A 15 mm wide toothed belt (HTD 5M: 5 mm pitch, teeth 3.05 mm wide and 2.1 mm high) moves the lower stage of a telescopic robot arm and must be gripped on its toothed side at two places for each arm, against a pull of 0.6 kN. The belt's back lies in a pocket, 15 mm wide and 1.4 mm deep, in a seat 30 mm wide and 40 mm along the belt, which takes four M4 screws 10.5 mm either side of the belt's middle and 12.5 mm above and below the seat's middle. Moving parts pass 16.5 mm from the belt's middle on one side and 16.8 mm on the other, and 800 grips are needed a year.

The grip must hold by the teeth and not by squeeze, so one face carries grooves at the belt's 5 mm pitch. Over 40 mm there are seven whole ones and a half at each end; 600 / 7 = 86 N a tooth is light work. They are 3.2 mm wide and 2.2 mm deep, just larger than the teeth.

The grooves run straight across the full width. A cutter can then pass right through, with no pockets to finish, and the belt needs no side walls here because the seat's pocket already guides it. The screw holes stand 0.75 mm outside its edges. Each screw hole falls midway between two grooves.

I mill it from 6061. The width of 30 mm leaves at least 1.5 mm to the moving parts on either side. The thickness is 10 mm, which leaves 7.8 mm behind the grooves, so the plate stays flat between screw rows 21 mm apart. Both ends are alike, so it cannot be fitted the wrong way up.

CAD program (FreeCAD, mm):

```python
"""Toothed clamp."""

import FreeCAD as App
import Part
from FreeCAD import Vector

X = Vector(1, 0, 0)


def both(half, middle=0):
    return [middle - half, middle + half]


def grid(xs, ys, zs):
    """Every point of a pattern; each coordinate is a number or a list."""
    xs, ys, zs = (v if isinstance(v, (list, tuple)) else [v] for v in (xs, ys, zs))
    return [Vector(x, y, z) for x in xs for y in ys for z in zs]


CLEARANCE = {3: 3.4, 4: 4.5, 5: 5.5, 6: 6.6, 8: 9, 10: 11, 12: 13.5, 16: 18}
TOOTH_PITCH = 5
GROOVE = 3.2
GROOVE_DEPTH = 2.2
GRIP_L = 40
GRIP_W = 30
GRIP_T = 10
GRIP_SCREWS = grid(0, both(10.5), both(12.5))

clamp = Part.makeBox(GRIP_T, GRIP_W, GRIP_L, Vector(0, -GRIP_W / 2, -GRIP_L / 2))

grooves = [
    Part.makeBox(GROOVE_DEPTH, GRIP_W, GROOVE,
                 Vector(0, -GRIP_W / 2, -GRIP_L / 2 + k * TOOTH_PITCH - GROOVE / 2))
    for k in range(GRIP_L // TOOTH_PITCH + 1)
]
clamp = clamp.cut(Part.makeCompound(grooves))

holes = [Part.makeCylinder(CLEARANCE[4] / 2, GRIP_T, p, X) for p in GRIP_SCREWS]
clamp = clamp.cut(Part.makeCompound(holes))

result = clamp.removeSplitter()
Part.show(result)
```
